This is the lower corner piece of a protective cage round a small drone; 120 a year.

Take the point where the rod axes meet as datum, y level toward the craft's middle, z up. Two carbon rods of 3 mm leave it level, along (±0.866, 0.5, 0), and their ends stop 6.5 mm from the datum. The six level rods close a ring round a one-piece guard, so at each corner one rod has to be pushed in endwise from outside.

A removable upper piece sits on your part at z 3.2. It has a spigot, 6 mm across and 1 mm long, at y 6.5, with an M2 thread on the same axis. An M2 x 6 cap screw comes from below, with its head seated at z -0.3. The corner takes knocks of 100 N, level and inward, up to 30 degrees off the y axis. It scrapes along dry concrete.

A knock 30 degrees off the axis puts up to 100 / 0.866 = 115 N along one rod. Each rod sits 9.5 mm deep in epoxy, so the bond sees 115 / (π x 3 x 9.5) = 1.3 MPa.

The sockets are 6 mm across with a 3.4 mm bore, which leaves 0.2 mm all round for glue. One bore ends blind. The other runs right through the node, so that its rod can be pushed in from outside, and epoxy then fills the open mouth.

The flat seat at z 3.2 lies just above the sockets. A 6.3 mm recess, 1 mm deep, takes the spigot, and a 4.4 mm pocket below takes the screw's head. Between them 2.5 mm of nylon is clamped.

Sintered PA12 is tough enough for scraping and forms the angled bores without cores.

The part in CadQuery (millimetres):

```python
"""Rim node. The lower half of a corner of the cage. One bore runs through, so that its rod is pushed in from outside, and epoxy fills its mouth"""

import cadquery as cq
from math import atan2, cos, pi, radians, sin, sqrt

CLEAR_M2 = 2.4
DOME_R, DOME_Z = 145, 48
RIM_Z, MIDDLE_Z, UPPER_Z = 17.5, 91.5, 158.5
RINGS = {"Rim": (RIM_Z, -90), "Middle": (MIDDLE_Z, -60), "Upper": (UPPER_Z, -90), "Crown": (DOME_Z + DOME_R, 0)}  # height, first node's bearing
RODS = {"Rim rod": [("Rim", 0, "Rim", 1)], "Lower rod": [("Rim", 0, "Middle", 0), ("Rim", 1, "Middle", 0)],
        "Belt rod": [("Middle", 0, "Middle", 1)], "Upper rod": [("Middle", 0, "Upper", 0), ("Middle", 0, "Upper", 1)],
        "Collar rod": [("Upper", 0, "Upper", 1)], "Crown rod": [("Upper", 0, "Crown", 0)]}  # the rods of one sixth
SOCKET_D, SOCKET_BORE, SOCKET_REACH, SOCKET_FLOOR, SOCKET_TAPER = 6, 3.4, 16, 6, 7
NODE_TIP_D, NODE_NECK_D, WEB_T = 5.4, 5, 2.4
WEB_REACH = {"Rim": 13, "Middle": 11, "Upper": 8.5, "Crown": 10}
SPLIT_Z = 3.2
SOLE_R = 4.4
SOLE_REACH = 8
SOLE_DROP = 2.5
FOOT_SCREW_AT = 6.5
FOOT_SCREW_Z = -0.3
SPIGOT_D = 6
SPIGOT_H = 1


def node_at(ring, k):
    height, first = RINGS[ring]
    radius = sqrt(DOME_R ** 2 - (height - DOME_Z) ** 2)
    return cq.Vector(radius * cos(radians(first + 60 * k)), radius * sin(radians(first + 60 * k)), height)


def rod_ends(kind):
    """The two nodes, as (ring, number), of each rod of a kind."""
    number = lambda ring, k: 0 if ring == "Crown" else k % 6
    return [((a, number(a, i + k)), (b, number(b, j + k))) for k in range(6) for a, i, b, j in RODS[kind]]


def socket_ways(ring):
    """The way out of the dome at a ring's first node, and the ways of its sockets in turn."""
    here = node_at(ring, 0)
    others = [b if a == (ring, 0) else a for kind in RODS for a, b in rod_ends(kind) if (ring, 0) in (a, b)]
    outward = cq.Plane((0, 0, 0), normal=here - cq.Vector(0, 0, DOME_Z))
    return outward, sorted(((node_at(*o) - here).normalized() for o in others), key=lambda w: atan2(w.dot(outward.yDir), w.dot(outward.xDir)))


def star(ring):
    """Tapered sockets, one toward each neighbour, with webs between them."""
    outward, ways = socket_ways(ring)
    body = cq.Workplane(outward).sphere(NODE_TIP_D / 2)
    for way in ways:
        body = body.union(
            cq.Workplane(cq.Plane((0, 0, 0), way, way.cross(outward.zDir)))
            .polyline([(0.6, 0), (SOCKET_REACH, 0), (SOCKET_REACH, SOCKET_D / 2), (SOCKET_TAPER, SOCKET_D / 2), (0.6, NODE_NECK_D / 2)])
            .close()
            .revolve(360, (0, 0, 0), (1, 0, 0))
        )
    for a, b in zip(ways, ways[1:] + ways[:1]):
        turn = a.getAngle(b)
        if turn < pi / 2:
            root, waist = WEB_REACH[ring] + 2, WEB_REACH[ring] - 1.5
            body = body.union(
                cq.Workplane(cq.Plane((0, 0, 0), a, a.cross(b)))
                .moveTo(0, 0)
                .lineTo(root, 0)
                .threePointArc((waist * cos(turn / 2), waist * sin(turn / 2)), (root * cos(turn), root * sin(turn)))
                .close()
                .extrude(WEB_T / 2, both=True)
            )
    return body


def bore(way, floor=SOCKET_FLOOR):
    """The room for a rod and its glue, with a lead-in."""
    r = SOCKET_BORE / 2
    return (
        cq.Workplane(cq.Plane((0, 0, 0), way, (0, 0, 1)))
        .polyline([(floor, 0), (SOCKET_REACH, 0), (SOCKET_REACH, r + 0.3), (SOCKET_REACH - 0.3, r), (floor, r)])
        .close()
        .revolve(360, (0, 0, 0), (1, 0, 0))
    )


def sole():
    """The face on which a foot of the dome meets its rim node, in the angle between the rim's rods."""
    (x1, y1), (x2, y2) = ((SOLE_REACH * cos(pi / 6), SOLE_REACH * sin(pi / 6)), (SOLE_R * cos(pi / 6), FOOT_SCREW_AT + SOLE_R * sin(pi / 6)))
    return (
        cq.Workplane("XY", origin=(0, 0, SPLIT_Z))
        .moveTo(0, 0)
        .lineTo(x1, y1)
        .lineTo(x2, y2)
        .threePointArc((0, FOOT_SCREW_AT + SOLE_R), (-x2, y2))
        .lineTo(-x1, y1)
        .close()
    )


above = cq.Workplane("XY", origin=(0, 0, SPLIT_Z)).box(60, 60, 30, centered=(True, True, False))
body = star("Rim").cut(above).union(sole().extrude(-(SPLIT_Z + SOLE_DROP)))
for way in socket_ways("Rim")[1]:
    if way.z < 0.01:
        body = body.cut(bore(way, -SOCKET_FLOOR if way.x > 0 else SOCKET_FLOOR))

result = (
    body.copyWorkplane(cq.Workplane("XY", origin=(0, FOOT_SCREW_AT, SPLIT_Z)))
    .cboreHole(CLEAR_M2, SPIGOT_D + 0.3, SPIGOT_H)
    .cut(cq.Workplane("XY", origin=(0, FOOT_SCREW_AT, FOOT_SCREW_Z)).circle(2.2).extrude(-SOCKET_D))
)
```
